- Keeps dust and weld fume off the hand-worked lock of a laser cable coupling, and stops anyone touching the lock by accident.
- Datum: the flange's outer face. Distances run toward the cable.
- It holds on a 48.5 mm neck that ends at 21 mm, with a groove 47.3 mm in diameter from 16 to 19 mm.
- It closes round the plug's 36 mm collar, between 46.3 and 47.7 mm. The plug's head beyond is 37 mm, and the cover has to come off over it.
- The lock sleeve, 35 mm across, lies between 15.5 and 44.5 mm and moves 5 mm toward the flange. It must not be touched.
- Screw heads stand 5.7 mm above the flange.
- Removed and refitted by gloved hands, without tools.
- No oil is allowed near this coupling. 500 a year.

A cover that snaps into a groove and slips over a larger head has to stretch, so it is rubber. EPDM suits a dusty, oil-free place, and compression moulding suits 500 a year.

The bore is 0.8 mm under the neck and the collar, so both ends grip. A bead fills the groove's 0.6 mm depth. The lip opens from 35.2 to 37 mm over the plug's head, about 5 %.

Between the two grips the side wall is 2 mm thick and stands 8.6 mm off the lock sleeve. The boot is 39.5 mm long and ends 10 mm from the flange, clear of the screw heads.

Two opposite tabs, 2.8 mm thick and 79 mm over both, give gloved fingers a hold. They blend into the rim with a 0.8 mm radius. The mould leaves a seam round the nose and one along each tab, and the bead strips off the core.

The model, in FreeCAD:

```python
"""Boot. z = 0 is its nose, 49.5 mm from the flange's outer face, and z runs toward the flange.

A name that ends in _AT is a station measured from the flange's outer face, negative toward the cable.
"""

from math import asin, cos, radians, sin, tan
import FreeCAD as App
import Part
from FreeCAD import Vector

EDGE = 0.3  # broken edges
LEAD = 0.5  # lead-in chamfers
NECK_D = 48.5
BOOT_GROOVE_D, BOOT_GROOVE_AT, BOOT_GROOVE_W = 47.3, -19, 3
BOOT_AT, BOOT_L, BOOT_D, BOOT_RIM_D, BOOT_FLARE_L, BOOT_NOSE_R = -49.5, 39.5, 56.2, 57.8, 12, 4.5
RECESS_D, RECESS_FLOOR_D, RECESS_DEPTH = 41, 37, 1.2
TAB_SPAN = 79
TAB_ROOT_W = 20
TAB_TIP_W = 17
TAB_T = 2.8
TAB_R = 5
TAB_LEAN = 9
TAB_BLEND_R = 0.8
NOSE_SEAM_D, SEAM_W, SEAM_H = 46.5, 0.4, 0.15  # mould seams: a ring on the nose, and a line along each tab
BOOT_WALL, BOOT_FACE_T, BOOT_BEAD_L, BOOT_STRETCH = 2, 3, 2, 0.8
PLUG_COLLAR_D = 36


def polyline(*points):
    """An open line through points of (radius, z)."""
    return Part.makePolygon([Vector(r, 0, z) for r, z in points])


def arc(*points):
    """An arc through three points of (radius, z)."""
    return Part.Arc(*[Vector(r, 0, z) for r, z in points]).toShape()


def half_section(*points):
    """A closed outline of (radius, z) to revolve."""
    return Part.Face(polyline(*points, points[0]))


def revolve(face):
    return face.revolve(Vector(0, 0, 0), Vector(0, 0, 1), 360)


def ring_groove(d, outer_d, z, width):
    """The section of a groove between two diameters."""
    return half_section((d / 2, z), (outer_d / 2, z), (outer_d / 2, z + width), (d / 2, z + width))


def boot_tabs():
    """Two tabs on the rim, which lean toward the nose, each with a seam along its middle."""
    root, rim, tip, lean = NECK_D / 2, BOOT_RIM_D / 2, TAB_SPAN / 2, tan(radians(TAB_LEAN))
    drop, face = (TAB_SPAN - rim) * lean, BOOT_L - TAB_T
    x, z = rim - LEAD, face + LEAD * lean

    # the blend under the tab, between its leaning face and the rim
    half_angle = radians(90 - TAB_LEAN) / 2
    setback = TAB_BLEND_R / tan(half_angle)
    reach = TAB_BLEND_R / sin(half_angle) - TAB_BLEND_R
    middle = radians(TAB_LEAN) + half_angle
    start = x + setback * cos(radians(TAB_LEAN)), z - setback * sin(radians(TAB_LEAN))
    end = x, z - setback
    blend = arc(start, (x + reach * cos(middle), z - reach * sin(middle)), end)
    rest = polyline(end, (x, face - 2 * TAB_BLEND_R), (root, face), (root, BOOT_L), (rim, BOOT_L),
                    (TAB_SPAN, BOOT_L - drop), (TAB_SPAN, face - drop), start)
    section = Part.Face(Part.Wire([blend] + rest.Edges))

    half = [(root, -TAB_ROOT_W / 2), (tip, -TAB_TIP_W / 2), (tip, TAB_TIP_W / 2), (root, TAB_ROOT_W / 2)]
    points = half + [(-x, -y) for x, y in half]
    outline = Part.makePolygon([Vector(x, y, BOOT_L - BOOT_FLARE_L) for x, y in points + points[:1]])
    tabs = Part.Face(outline).extrude(Vector(0, 0, BOOT_FLARE_L))
    corners = [e for e in tabs.Edges if e.BoundBox.ZLength > 1 and abs(e.CenterOfMass.x) > root + 1]
    tabs = tabs.makeFillet(TAB_R, corners)
    tabs = tabs.common(revolve(section))

    seams = []
    for side in (1, -1):
        ends = [(side * r, face - (r - rim) * lean) for r in (rim - 2 * LEAD, tip - EDGE)]
        seam = half_section(*[(r, z - SEAM_H) for r, z in ends], *[(r, z + SEAM_H) for r, z in ends[::-1]])
        seams.append(seam.translated(Vector(0, -SEAM_W / 2, 0)).extrude(Vector(0, SEAM_W, 0)))
    return tabs.fuse(seams).removeSplitter()


def boot_outside():
    """The boot as a solid: rounded nose with its seam, flared rim and tabs."""
    wall, rim, flare_z = BOOT_D / 2, BOOT_RIM_D / 2, BOOT_L - BOOT_FLARE_L
    nose_x, nose_mid = wall - BOOT_NOSE_R, BOOT_NOSE_R * sin(radians(45))

    # the flare starts tangent to the wall
    flare_r = ((rim - wall) ** 2 + BOOT_FLARE_L ** 2) / (2 * (rim - wall))
    half_angle = asin(BOOT_FLARE_L / flare_r) / 2
    flare_mid = wall + flare_r * (1 - cos(half_angle)), flare_z + flare_r * sin(half_angle)

    profile = Part.Wire([
        *polyline((0, 0), (nose_x, 0)).Edges,
        arc((nose_x, 0), (nose_x + nose_mid, BOOT_NOSE_R - nose_mid), (wall, BOOT_NOSE_R)),
        *polyline((wall, BOOT_NOSE_R), (wall, flare_z)).Edges,
        arc((wall, flare_z), flare_mid, (rim, BOOT_L)),
        *polyline((rim, BOOT_L), (0, BOOT_L), (0, 0)).Edges,
    ])
    body = revolve(Part.Face(profile))
    seam = revolve(ring_groove(NOSE_SEAM_D - SEAM_W, NOSE_SEAM_D + SEAM_W, -SEAM_H, SEAM_H))
    return body.fuse(seam).fuse(boot_tabs()).removeSplitter()


def boot_inside():
    """The room in the boot. Its lip is stretched over the plug's collar, its band and bead over the neck."""
    lip, band, bead = ((d - BOOT_STRETCH) / 2 for d in (PLUG_COLLAR_D, NECK_D, BOOT_GROOVE_D))
    wall, bead_z = BOOT_D / 2 - BOOT_WALL, BOOT_GROOVE_AT - BOOT_AT
    return revolve(half_section(
        (0, RECESS_DEPTH), (lip, RECESS_DEPTH), (lip, BOOT_FACE_T - LEAD), (lip + LEAD, BOOT_FACE_T),
        (wall - BOOT_WALL, BOOT_FACE_T), (wall, BOOT_FACE_T + BOOT_WALL), (wall, bead_z - 2 * BOOT_WALL),
        (band, bead_z), (bead, bead_z + band - bead), (bead, bead_z + BOOT_BEAD_L), (band, bead_z + BOOT_GROOVE_W),
        (band, BOOT_L - LEAD), (band + LEAD, BOOT_L), (0, BOOT_L)))


def boot_recess():
    return Part.makeCone(RECESS_D / 2, RECESS_FLOOR_D / 2, RECESS_DEPTH)


outside, recess, inside = boot_outside(), boot_recess(), boot_inside()
result = outside.cut(recess).cut(inside).removeSplitter()
Part.show(result)
```
